A window cleaning robot stands on two of these, each carrying a wiping pad and passing suction of up to 3,800 Pa to the glass. Heights are above the glass, on the shaft's axis. The shaft ends in a 6.6 mm spigot from 11.2 mm and a hexagon of 10 mm from 12.8 to 22.4 mm; an M4 screw with a 9 mm washer seats on the spigot's end. The pad's backing reaches up to 7 mm: porous felt to a diameter of 100 mm, airtight foam from there to 130 mm. Its cloth is 131.4 mm wide inside, and an elastic draws its hem in to 101 mm between 13.5 and 16.5 mm. A sealing ring, 66 to 72 mm, rubs on the part at 20 mm, and air leaves inside that ring. The body's underside is at 22 mm, the next disc's axis 138 mm away. Torque reaches 1.6 N m. 120,000 a year.

Air must spread under the whole pad and leave near the middle, while the part stays stiff. I use a 1.8 mm shell over 24 ribs, all ending level at 7 mm to press the backing flat. Twelve ribs reach the hub, and between them twelve windows from 41 to 58 mm in diameter open about 1,060 mm².

The hexagon is held over 8.5 mm. At 1.6 N m its faces see a peak of 2 x 1,600 / (5.77² x 8.5) = 11 MPa, which PC-ABS bears. The hub is bored through for the spigot, so the washer clamps on steel.

The rim is 132 mm across with 120 small teeth, which bite 0.3 mm into the cloth and carry it round. A second lip, 123 mm in diameter, still lies on the foam when the pad sits 2.8 mm off centre. A 99 mm neck with twelve lugs takes the elastic. Everything draws along the axis, so the mould needs no slides.

The part in CadQuery (millimetres):

```python
"""Disc."""

import math
import cadquery as cq

DRAFT = 0.6  # degrees, on the neck's lugs; the ribs have 0.55
RIB = 1.4
ROOT = 0.5  # radius at the roots of the ribs; between walls it is half the wall
DISC_Z, DISC_TOP = 7, 20
DISC_D, DISC_TEETH, DISC_TOOTH, DISC_RIM = 132, 120, 0.6, 3
NECK_D, CONE_LOW, CONE_HIGH, DISC_WALL = 99, 11.4, 13.5, 1.8
DISC_RIBS, DISC_RIB = 24, 1.3
WINDOW_IN, WINDOW_OUT, HUB_D = 41, 58, 15.4
HUB_TOP, LAND_D = 21.3, 123  # the land is a second sealing lip inside the rim
SHAFT_Z = 11.2
HEXAGON = 10
HEXAGON_Z = 12.8
SPIGOT_D = 6.6


def turned(profile):
    """The outline (radius, height) revolved about the upright axis."""
    return cq.Workplane("XZ").polyline(profile).close().revolve(360, (0, 0, 0), (0, 1, 0))


def strips(inner, outer, thick, count, first=0, z=0):
    """Radial rectangles at height z, evenly spaced from the first angle."""
    return (
        cq.Workplane("XY", origin=(0, 0, z))
        .polarArray((inner + outer) / 2, first, 360, count)
        .rect(outer - inner, thick)
    )


def polar(r, angle):
    return r * math.cos(angle), r * math.sin(angle)


def disc_inside(more):
    """The outline of the room under the disc, grown by so much."""
    r, neck = DISC_D / 2 - DISC_TOOTH - DISC_WALL + more, NECK_D / 2 - DISC_WALL + more
    return [
        (r, DISC_Z),
        (r - 0.1, CONE_LOW - DISC_WALL + more),
        (neck, CONE_HIGH - DISC_WALL + more),
        (neck - 0.2, DISC_TOP - DISC_WALL + more),
    ]


def is_rib_root(edge):
    """Whether the edge is one where a rib meets the underside of the disc."""
    if edge.geomType() == "LINE":
        return abs(edge.Center().z - (DISC_TOP - DISC_WALL)) < 0.01
    return edge.geomType() != "CIRCLE" and edge.Center().z > DISC_Z + 0.1


root, neck, hub, land = DISC_D / 2 - DISC_TOOTH, NECK_D / 2, HUB_D / 2, LAND_D / 2
step, pitch = 360 / DISC_RIBS, math.tau / DISC_TEETH

# ribs, long and short in turn, narrowing downwards
ribs = (
    strips(hub - 1, root, DISC_RIB + 0.2, DISC_RIBS // 2)
    .extrude(DISC_TOP - DISC_Z, taper=0.55)
    .union(
        strips(WINDOW_OUT / 2 + 0.3, root, DISC_RIB + 0.2, DISC_RIBS // 2, first=step)
        .extrude(DISC_TOP - DISC_Z, taper=0.55)
    )
    .mirror("XY")
    .translate((0, 0, DISC_TOP))
    .intersect(turned([(0, DISC_Z), *disc_inside(1.2), (0, DISC_TOP - DISC_WALL + 1.2)]))
)

# windows between the long ribs
window_z = DISC_TOP - DISC_WALL - ROOT
windows = (
    cq.Workplane("XY", origin=(0, 0, window_z))
    .circle(WINDOW_OUT / 2)
    .circle(WINDOW_IN / 2)
    .extrude(DISC_TOP - window_z)
    .cut(
        strips(WINDOW_IN / 2 - 3, WINDOW_OUT / 2 + 3, 2.6, DISC_RIBS // 2, z=window_z)
        .extrude(DISC_TOP - window_z)
    )
)

# toothed rim
rim = (
    cq.Workplane("XY", origin=(0, 0, DISC_Z))
    .polyline([
        polar(r, (k + part) * pitch)
        for k in range(DISC_TEETH)
        for r, part in ((DISC_D / 2, 0), (root, 0.3), (root, 0.7))
    ])
    .close()
    .circle(root - 1)
    .extrude(DISC_RIM)
)

# section of the disc and its hub
outline = [
    *disc_inside(0),
    (hub + 0.15, DISC_TOP - DISC_WALL),
    (hub, DISC_Z),
    (hub - 2.2, DISC_Z),
    (hub - 2.3, SHAFT_Z),
    (SPIGOT_D / 2 + 0.1, SHAFT_Z),
    (SPIGOT_D / 2 + 0.1, HUB_TOP),
    (hub, HUB_TOP),
    (hub + 0.1, DISC_TOP),
    (neck - 0.2, DISC_TOP),
    (neck, CONE_HIGH),
    (root - 0.4, CONE_LOW),
    (root - 0.2, DISC_Z + DISC_RIM),
    (root - 0.2, DISC_Z),
]
section = cq.Sketch().face(cq.Wire.makePolygon([cq.Vector(r, z, 0) for r, z in outline], close=True))
_, brim, knee, shoulder = disc_inside(0)
for corner, radius in (
    (brim, DISC_WALL / 2),
    (shoulder, DISC_WALL / 2),
    ((hub + 0.15, DISC_TOP - DISC_WALL), DISC_WALL / 2),
    ((neck, CONE_HIGH), DISC_WALL / 2),
    (knee, 1.5 * DISC_WALL),
):
    section = section.vertices(cq.selectors.NearestToPointSelector((*corner, 0))).fillet(radius).reset()

disc = (
    cq.Workplane("XZ")
    .placeSketch(section)
    .revolve(360, (0, 0, 0), (0, 1, 0))
    .union(ribs)
)
disc = disc.edges().filter(is_rib_root).fillet(ROOT)

disc = (
    disc.union(turned([
        (land - RIB / 2, DISC_Z),
        (land + RIB / 2, DISC_Z),
        (land + RIB / 2 + 0.1, CONE_LOW - 0.6),
        (land - RIB / 2 - 0.1, CONE_LOW - 0.6),
    ]))
    .cut(windows)
    .union(rim)
)

# ridges under the pad's hem, and lugs round the neck
ridges = (
    strips(neck - 0.5, root - 2, DISC_RIB, DISC_RIBS, z=CONE_LOW - 0.5)
    .extrude(CONE_HIGH + 1 - (CONE_LOW - 0.5))
    .intersect(turned([
        (neck - 1, CONE_HIGH - 0.5),
        (root, CONE_LOW - 0.6),
        (root, CONE_LOW + 0.3),
        (neck - 1, CONE_HIGH + 0.7),
    ]))
)
lugs = (
    strips(neck - 1, neck + 0.6, 2, DISC_RIBS // 2, first=step / 2, z=CONE_HIGH - 0.5)
    .extrude(DISC_TOP - 0.3 - (CONE_HIGH - 0.5), taper=DRAFT)
)

hexagon = (
    cq.Workplane("XY", origin=(0, 0, HEXAGON_Z))
    .polygon(6, (HEXAGON + 0.06) / math.cos(math.pi / 6))
    .extrude(HUB_TOP - HEXAGON_Z)
)

result = disc.union(ridges).union(lugs).cut(hexagon)
```
